- Front half of the cover over a toy robot's left shoulder joint.
- Coordinates in mm: x outward from the body's centre plane, v above the floor, z forward. The two halves of the cover meet at z = 0.
- Torso neck: roughly round, 62 high and 61 deep, centred on v = 283. It ends at x = 67, and the cover overlaps it from x = 60.
- Torso tab: lies from z = 0 to 2.2, with a 5.1 hole at (72.5, 311).
- Rear half: 4.95 recesses, 1 deep, at (72.5, 311) and (90, 312), each with a 2.5 through-hole behind it.
- Arm: a ball of radius 24 about (80, 277). It turns from 20 degrees back to 100 forward on an axis that dips 12 degrees outward.
- Load: a child lifts the 0.85 kg toy by both shoulders, about 4 N here, and squeezes.
- Yearly need: 60,000.

This half has to clear a moving ball, sit on a fixed neck and close against its partner. ABS, injection moulded, suits a toy's skin at this volume. The shell is 1.25 thick and domed, which stiffens it against squeezing, and everything draws forward from z = 0.

An arch of radius 24.8 round the shoulder axis leaves 0.8 to the arm's ball. The edge round the torso neck keeps 0.3.

Two 4.8 posts run back from the skin and stand 1 past the parting, into the rear half's recesses, so they align the halves. The post at (72.5, 311) also passes through the torso's tab, which takes the load when the toy is lifted by its shoulders. Each post has a 1.8 bore for a 2.3 tapping screw from behind, so the front shows no screw. A raised patch on the crown stands 1.6 proud. Were it solid, the wall there would be 1.25 + 1.6 = 2.85, over twice the shell's, and would sink and warp as it cools. So the patch is cored 1.6 deep from inside, which leaves 1.25, and the posts behind it run on to meet it. The coring stops 1.3 inside the step round the patch, or it would cut the patch free of the shell. The patch runs on over the rear half, whose designer is asked to core it 1.6 deep too.

CAD program (FreeCAD, mm):

```python
"""Left pad front."""

import math
import FreeCAD as App
import Part
from FreeCAD import Vector

WALL = 1.6
THIN_WALL = 1.25  # of the curved skins of head, pads, arms, pelvis and thighs
DRAFT = 1.0
BOSS_DRAFT = 0.6
SKIN_DRAFT = 1.5
END_DRAFT = 0.8
DOME = 0.87  # under 1, a rounded end is fuller than an ellipse
FAR = 60  # beyond every skin
PILOT = 1.8
NUT_BOSS, SPIGOT = 4.8, 1
YOKE_V, YOKE_END = 283, 67  # the round necks that carry the shoulder pads; their rows run along the width
# skins: rows of (v, u0, u1, depth), fullness, start, end
YOKE = (((33, -17.2, 17.2, 23.5), (38.5, -21.4, 21.4, 27), (44, -25, 25, 28.5), (52, -30.5, 30.5, 31), (60, -31.5, 31.5, 31), (YOKE_END, -31, 31, 30.5)), 2.15, (2, 0.9, 0.9), (1.8, 0.96, 0.96))
PAD = (((60, -34, 35, 35), (68, -39.5, 39, 38), (77, -44.5, 37.5, 39), (85, -45.5, 30, 38), (93, -43, 19, 34), (100, -38.5, 9, 27.5), (107.5, -34, 0, 21)), 2.0, (6, 0.84, 0.84), (8, 0.25, 0.25))
CROWN, CROWN_RISE = [(70.5, 336), (69.5, 291, 11), (92, 291, 11), (100, 316, 30), (99, 336)], 1.6
PAD_LUG, PAD_SCREW = (72.5, 311), (90, 312)
SHOULDER = (80, 277)
SHOULDER_DIP = 12
CUP_R, ARCH_R = 24, 21


def grown(corners, by):
    """The outline moved outward by a distance."""
    points, out = [Vector(c[0], c[1], 0) for c in corners], []
    turn = math.copysign(1, sum(p.cross(q).z for p, q in zip(points, points[1:] + points[:1])))
    for k, corner in enumerate(corners):
        a = (points[k] - points[k - 1]).normalize()
        b = (points[(k + 1) % len(points)] - points[k]).normalize()
        p = points[k] + Vector(a.y + b.y, -a.x - b.x, 0) * (turn * by / (1 + a.dot(b)))
        r = corner[2] if len(corner) > 2 else 0
        out.append((p.x, p.y, r and max(r + by * turn * math.copysign(1, a.cross(b).z), 0.2)))
    return out


def outline(corners, z=0):
    """A closed wire through the corners; a radius gives way where its sides are short."""
    points, rounds = [Vector(c[0], c[1], z) for c in corners], []
    for k, corner in enumerate(corners):
        p, r = points[k], corner[2] if len(corner) > 2 else 0
        a, b = points[k - 1] - p, points[(k + 1) % len(points)] - p
        half = a.getAngle(b) / 2
        run = min(r / math.tan(half), 0.49 * min(a.Length, b.Length))
        a.normalize()
        b.normalize()
        middle = p + (a + b).normalize() * (run * (1 - math.sin(half)) / math.cos(half))
        rounds.append((p + a * run, middle, p + b * run, r))
    edges = []
    for (a, middle, b, r), following in zip(rounds, rounds[1:] + rounds[:1]):
        if r:
            edges.append(Part.Arc(a, middle, b).toShape())
        edges.append(Part.makeLine(b, following[0]))
    return Part.Wire(edges)


def slab(corners, z0, z1, draft=DRAFT, grow=0):
    """The outline at z0, narrowing toward z1 by the draft (widening, if that is negative)."""
    first = outline(grown(corners, grow), z0)
    last = outline(grown(corners, grow - abs(z1 - z0) * math.tan(math.radians(draft))), z1)
    return Part.makeLoft([first, last], True, True)


def peg(at, z0, z1, d, draft=BOSS_DRAFT):
    """A round post of diameter d at z0, narrowing toward z1 by the draft."""
    return Part.makeCone(d / 2, d / 2 - (z1 - z0) * math.tan(math.radians(draft)), z1 - z0, Vector(at[0], at[1], z0))


def lying(flank, at, angle):
    """A flank of (radius, length) turned about an axis in the parting plane, at an angle to u. Wide ends are crowned, for draft."""
    ends = []
    for (r, h), out in ((flank[0], -1), (flank[-1], 1)):
        crown = h + out * r * math.tan(math.radians(DRAFT))
        ends.append([(0, crown), (2, crown)])
    profile = ends[0] + flank + ends[1][::-1]
    points = [Vector(0, h, -r) for r, h in profile]
    face = Part.Face(Part.makePolygon(points + points[:1]))
    solid = face.revolve(Vector(0, 0, 0), Vector(0, 1, 0), 360)
    return solid.rotated(Vector(0, 0, 0), Vector(0, 0, 1), angle - 90).translated(Vector(at[0], at[1], 0))


def spline(points, start, end):
    """A cubic curve through the points at parameters 0, 1, 2..., with the given derivatives at its ends."""
    n = len(points) - 1
    ways = [start] + [(points[k + 1] - points[k - 1]) * 0.5 for k in range(1, n)] + [end]
    for _ in range(40):  # settles on continuous curvature
        for k in range(1, n):
            ways[k] = ((points[k + 1] - points[k - 1]) * 3 - ways[k - 1] - ways[k + 1]) * 0.25
    after = [p + w * (1 / 3) for p, w in zip(points, ways)]
    before = [p - w * (1 / 3) for p, w in zip(points, ways)]
    poles = [points[0], after[0]] + [after[k] * 2 - before[k + 1] for k in range(1, n)] + [before[n], points[n]]
    curve = Part.BSplineCurve()
    curve.buildFromPolesMultsKnots(poles, [4] + [1] * (n - 1) + [4], [float(k) for k in range(n + 1)], False, 3)
    return curve.toShape()


def section(v, u0, u1, deep, fullness, past, lean, tilt):
    """Half a full-bodied ellipse on the parting, its flanks run on past it. They lean in, and its plane tilts, for draft."""
    middle, half = (u0 + u1) / 2, (u1 - u0) / 2
    lean = min(lean, 0.6 * half / deep)
    fine = []
    for k in range(241):
        c = math.cos(k * math.pi / 240)
        z = deep * math.sin(k * math.pi / 240) ** (2 / fullness) if 0 < k < 240 else -past
        fine.append((middle + (half - lean * z) * math.copysign(abs(c) ** (2 / fullness), c), z))
    run = [0]
    for a, b in zip(fine, fine[1:]):
        run.append(run[-1] + math.dist(a, b))
    flat, i = [fine[0]], 0
    for k in range(1, 12):
        s = run[-1] * k / 12
        while run[i + 1] <= s:
            i += 1
        t = (s - run[i]) / (run[i + 1] - run[i])
        flat.append([p + (q - p) * t for p, q in zip(fine[i], fine[i + 1])])
    flat.append(fine[-1])
    points = [Vector(u, v + tilt * z, z) for u, z in flat]
    ways = [Vector(-lean, tilt * up, up).normalize() * (run[-1] / 12) for up in (1, -1)]
    return Part.Wire([spline(points, *ways), Part.makeLine(points[-1], points[0])])


def evened(rows, count):
    """Rows at even steps, on curves that pass through the given ones and never overshoot them."""
    steps = [math.hypot(b[0] - a[0], max(abs(q - p) for p, q in zip(a[1:], b[1:]))) for a, b in zip(rows, rows[1:])]
    rates = [[(q - p) / h for p, q in zip(a, b)] for a, b, h in zip(rows, rows[1:], steps)]
    slopes = [rates[0], *([2 * p * q / (p + q) if p * q > 0 else 0 for p, q in zip(a, b)] for a, b in zip(rates, rates[1:])), rates[-1]]
    out = []
    for i in range(count):
        s, k = i * sum(steps) / (count - 1), 0
        while k < len(steps) - 1 and s > steps[k]:
            s, k = s - steps[k], k + 1
        t, h = s / steps[k], steps[k]
        out.append([(1 + 2 * t) * (1 - t) ** 2 * a + t * (1 - t) ** 2 * h * p + t * t * (3 - 2 * t) * b + t * t * (t - 1) * h * q for a, b, p, q in zip(rows[k], rows[k + 1], slopes[k], slopes[k + 1])])
    return out


def rounded(rows, tip, length, width_left, depth_left):
    """The rows drawn in toward one tip, along a full quarter ellipse."""
    first, out = math.asin(min(width_left, depth_left, 0.35)), []
    for v, u0, u1, deep in rows:
        cosine = math.cos(first) * max(1 - abs(v - tip) / length, 0) ** (1 / DOME)
        gone = (1 - (1 - cosine**2) ** (DOME / 2)) / (1 - math.sin(first) ** DOME)
        narrower = (u1 - u0) / 2 * (1 - width_left) * gone
        out.append((v, u0 + narrower, u1 - narrower, deep * (1 - (1 - depth_left) * gone)))
    return out


def shrunk(rows, inset):
    """The rows of a skin that lies inset inside the given one: each of its three edges is the envelope of circles along the old edge."""
    v0, v1, out = rows[0][0] + inset, rows[-1][0] - inset, []
    for k in range(61):
        v = v0 + (v1 - v0) * (0.5 - 0.4995 * math.cos(math.pi * k / 60))
        near = [(r, math.copysign(math.sqrt(inset**2 - (r[0] - v) ** 2), inset)) for r in rows if abs(r[0] - v) < abs(inset)]
        high, low = (max, min) if inset > 0 else (min, max)
        out.append((v, high(r[1] + d for r, d in near), low(r[2] - d for r, d in near), low(r[3] - d for r, d in near)))
    return out


def form(skin, inset=0, past=0):
    """The solid front half of a skin, moved inward by inset; a room reaches past the parting."""
    rows, fullness, start, end = skin
    rows = evened(rows, 2000)
    rows = rounded(rounded(rows, rows[0][0], *start), rows[-1][0], *end)
    rows = evened(shrunk(rows, inset) if inset else rows, min(max(round((rows[-1][0] - rows[0][0]) / 3), 12), 26))
    sections = []
    for k, row in enumerate(rows):
        a, b = rows[max(k - 1, 0)], rows[min(k + 1, len(rows) - 1)]
        steep = min(math.hypot(1, max(abs(b[1] - a[1]), abs(b[2] - a[2])) / (b[0] - a[0])), 3)
        tilt = math.tan(math.radians(END_DRAFT)) * (1 - 2 * k / (len(rows) - 1))
        sections.append(section(*row, fullness, past + 1, math.tan(math.radians(SKIN_DRAFT)) * steep, tilt))
    loft = Part.makeLoft(sections, True, False, False, 8)
    return loft.common(Part.makeBox(200, 200, 100, Vector(-100, 0, -past)))


def across(skin, v, inset=0, past=0):
    """The same for a skin whose rows run outward along the width; their u is measured downward from v."""
    return form(skin, inset, past).rotated(Vector(0, 0, 0), Vector(0, 0, 1), -90).translated(Vector(0, v, 0))


def thinned(inset):
    """The inset of a skin that is thinner than the walls round it."""
    return inset * THIN_WALL / WALL


def pad(inset=0, past=0):
    return across(PAD, YOKE_V, min(inset, thinned(inset)), past)


def pad_openings():
    clear = CUP_R + 0.8
    arch = [(clear, -4), (clear, 6), (ARCH_R + 0.6, 12.5), (ARCH_R, 35)]
    return [lying(arch, SHOULDER, -SHOULDER_DIP), across(YOKE, YOKE_V, -0.3, 1)]


def crowned(inset=0, past=0):
    """The pad with the raised patch on its crown. An inset moves the patch's skin and step inward too, so the patch is cored to the shell's thickness."""
    patch = slab(CROWN, -(past + 1), FAR, 3, -thinned(inset))
    raised = patch.common(pad(thinned(inset) - CROWN_RISE, past))
    return pad(inset, past).fuse(raised).removeSplitter()


def pad_half():
    places = [PAD_LUG, PAD_SCREW]
    half = crowned()
    for tool in [crowned(WALL, 1), *pad_openings()]:
        half = half.cut(tool)
    inside = crowned(WALL / 2, 6)  # reaches half way into the wall: the posts end there
    for at in places:
        half = half.fuse(peg(at, -SPIGOT, FAR, NUT_BOSS, -BOSS_DRAFT).common(inside))
    half = half.removeSplitter()
    for at in places:
        half = half.cut(peg(at, -SPIGOT, 13, PILOT))
    return half.removeSplitter()


result = pad_half()
Part.show(result)
```
